- A drone's electronics breathe through holes under its nose. This part covers them, keeps leaves out and gives the nose a tidy face.
- Datum: the nose's centre line, and the seam of the body's upper cover as z = 0.
- It sits on the outside of the nose shell, which curves in both directions (surface supplied).
- Behind it are 14 round holes of 7 mm, in seven columns 9 mm apart and two rows at z = -48.5 and -57.5. They must stay open to the air.
- The shell's lower edge lies at z = -66, where another panel begins; stay above it.
- Load: the air stream at 60 km/h, and fingers.
- Sun and rain. 100 a year.

The part must lie on a surface that curves both ways, and only a hundred are needed. Printing in black PA12 gives that fit without a tool.

It is a skin 1.2 mm thick that follows the shell at a distance of 0.2 mm, which is the bond line. No screws are needed for so light a part.

Seven upright slots, 17 x 4.5 mm, stand over the seven columns of holes. Each slot spans both holes of its column, which reach over 16 mm. The free passage is about 400 mm², seen from the front. Bars of 4.5 mm remain between the slots, stiff enough for fingers.

The outline is 82 x 29 mm with 12 mm corners, and ends 0.5 mm above the shell's lower edge. Beside the outer slots nearly 12 mm of plain skin remains as bonding surface.

CAD program (FreeCAD, mm):

```python
"""Grille."""

import math
import FreeCAD as App
import Part
from FreeCAD import Vector

FORM_DRAFT = 3
HULL_ROWS = [(-276, 8, 3, 12, 0.42, 0.45), (-273, 27, 8, 24, 0.44, 0.48), (-263, 47, 14, 36, 0.46, 0.5), (-246, 64, 22, 52, 0.5, 0.55), (-222, 82, 33, 77, 0.54, 0.64),
             (-198, 96, 41, 98, 0.58, 0.74), (-175, 104, 47, 107, 0.6, 0.79), (-110, 116, 58, 111, 0.54, 0.77), (0, 123, 66, 112, 0.48, 0.74), (80, 117, 62, 112, 0.47, 0.76),
             (140, 103, 52, 110, 0.46, 0.74), (200, 84, 39, 106, 0.45, 0.66), (255, 61, 27, 91, 0.44, 0.56), (290, 41, 17, 70, 0.43, 0.5), (312, 22, 8, 45, 0.42, 0.48), (321, 6, 3, 20, 0.42, 0.45)]
SKIRT = 14
TAIL_X = -175
BOND = 0.2
GRILLE_Z, GRILLE_W, GRILLE_H, GRILLE_R, GRILLE_T = -51, 82, 29, 12, 1.2  # air inlet under the nose
SLOT_Z = -53
SLOT_L = 17
SLOT_W = 4.5
SLOT_PITCH = 9
SLOT_COUNT = 7


def tan(degrees):
    return math.tan(math.radians(degrees))


def even(rows, count):
    """Rows at even steps on smooth curves through the given ones."""
    steps = [math.hypot(b[0] - a[0], max(abs(v - u) for u, v in zip(a[1:3], b[1:3]))) for a, b in zip(rows, rows[1:])]
    rates = [[(v - u) / h for u, v in zip(a, b)] for a, b, h in zip(rows, rows[1:], steps)]
    slopes = [rates[0], *([2 * p * q / (p + q) if p * q > 0 else 0 for p, q in zip(a, b)] for a, b in zip(rates, rates[1:])), rates[-1]]
    out = []
    for i in range(count):
        s, k = i * sum(steps) / (count - 1), 0
        while k < len(steps) - 1 and s > steps[k]:
            s, k = s - steps[k], k + 1
        t, h = s / steps[k], steps[k]
        out.append([(1 + 2 * t) * (1 - t) ** 2 * a + t * (1 - t) ** 2 * h * p + t * t * (3 - 2 * t) * b + t * t * (t - 1) * h * q
                    for a, b, p, q in zip(rows[k], rows[k + 1], slopes[k], slopes[k + 1])])
    return out


def inset(rows, wall, sizes):
    """The rows of a body one wall smaller; the given number of sizes follows each row's station."""
    out = []
    for k, row in enumerate(rows):
        a, b = rows[max(k - 1, 0)], rows[min(k + 1, len(rows) - 1)]
        slopes = [(b[i] - a[i]) / (b[0] - a[0]) for i in range(1, sizes + 1)]
        shift = wall * slopes[0] / math.hypot(1, slopes[0])
        out.append((row[0] + shift, *(size + s * shift - wall * math.hypot(1, s) for size, s in zip(row[1:], slopes)), *row[sizes + 1:]))
    return out


def conic(x, half, high, rho, base):
    """A quarter of the body's section, from its widest line to its crown."""
    lean = min(abs(high - base) * tan(FORM_DRAFT), 0.4 * abs(half))
    curve = Part.BezierCurve()
    curve.setPoles([Vector(x, half, base), Vector(x, half - math.copysign(lean, half), high), Vector(x, 0, high)])
    curve.setWeight(2, rho / (1 - rho))
    return curve.toShape()


def hull_rows(wall):
    return inset(even(HULL_ROWS, 40), wall, 3)


def hull_body(wall):
    """The body below the seam, with a skirt past it."""
    sections = []
    for x, half, _, down, _, below in hull_rows(wall):
        if x > TAIL_X - 20:
            base = 0.5
            hem = half + SKIRT * tan(FORM_DRAFT)
            skirt = Part.makePolygon([Vector(x, -half, base), Vector(x, -hem, base + SKIRT), Vector(x, hem, base + SKIRT), Vector(x, half, base)])
            sections.append(Part.Wire([conic(x, half, -down, below, base), conic(x, -half, -down, below, base), *skirt.Edges]))
    return Part.makeLoft(sections, True, False, False, 8)


NOSE = HULL_ROWS[-1][0] + 5


def slot(y):
    """An upright slot through the grille."""
    r, h = SLOT_W / 2, (SLOT_L - SLOT_W) / 2
    low, high = SLOT_Z - h, SLOT_Z + h
    a, b = Vector(NOSE, y - r, low), Vector(NOSE, y + r, low)
    c, d = Vector(NOSE, y + r, high), Vector(NOSE, y - r, high)
    outline = Part.Wire([
        Part.Arc(a, Vector(NOSE, y, low - r), b).toShape(),
        Part.LineSegment(b, c).toShape(),
        Part.Arc(c, Vector(NOSE, y, high + r), d).toShape(),
        Part.LineSegment(d, a).toShape(),
    ])
    return Part.Face(outline).extrude(Vector(-GRILLE_W, 0, 0))


part = Part.makeBox(GRILLE_W, GRILLE_W, GRILLE_H, Vector(NOSE - GRILLE_W, -GRILLE_W / 2, GRILLE_Z - GRILLE_H / 2))
corners = [e for e in part.Edges if e.BoundBox.YLength < 0.01 and e.BoundBox.ZLength < 0.01]
part = part.makeFillet(GRILLE_R, corners)
part = part.cut([slot((i - (SLOT_COUNT - 1) / 2) * SLOT_PITCH) for i in range(SLOT_COUNT)])
part = part.common(hull_body(-BOND - GRILLE_T))
part = part.cut(hull_body(-BOND))

result = part
Part.show(result)
```
